- One of two parallel supports for a single-cylinder diesel in a small tracked machine.
- Datum: centreline of the rear frame cross tube. The front one is 520 mm ahead; both are 80 mm wide with level tops.
- The engine's foot is 56 mm wide and 24 mm thick, with clearance holes for M16 at 60 and 475 mm ahead of the datum.
- A flywheel turns beside the left support, its face 38 mm from the line of the holes and its rim lower than the foot.
- Load: half of a 200 kg engine, tripled for shaking, so 3 kN.
- Bolts go in from above.
- 600 a year, left and right alike.

Thread depth settles this piece, not bending. With bolts put in from above and no nut beneath, the bearer itself must hold the M16 threads. S235 flat bar 20 mm thick gives a 40 mm bolt 16 mm of thread below the 24 mm foot.

The bar is 60 mm wide. That carries the 56 mm foot and still leaves 8 mm to the flywheel. Sawn to 560 mm, it laps each cross tube by 60 mm for welding, and two tapped holes are its only machining.

The bolts stand 20 and 5 mm from the tubes' edges, so the bar hardly bends. At the rear hole, 1.5 kN × 20 mm gives 30 N m, or about 10 MPa in the section left beside the hole.

CAD program (CadQuery, mm):

```python
"""Engine bearer.

y runs forward from a point 220 ahead of the rear cross tube's centreline; z = 0 is the underside, which lies on the tubes.
"""

import cadquery as cq

FRONT_CROSS_Y = 300
REAR_CROSS_Y = -220
BEARER_W = 60
BEARER_T = 20
ENGINE_BOLT_YS = (-160, 255)

span = (REAR_CROSS_Y - 20, FRONT_CROSS_Y + 20)

result = (
    cq.Workplane("XY")
    .center(0, sum(span) / 2)
    .rect(BEARER_W, span[1] - span[0])
    .extrude(BEARER_T)
    .faces(">Z")
    .workplane(origin=(0, 0, BEARER_T))
    .pushPoints([(0, y) for y in ENGINE_BOLT_YS])
    .hole(16)
)
```
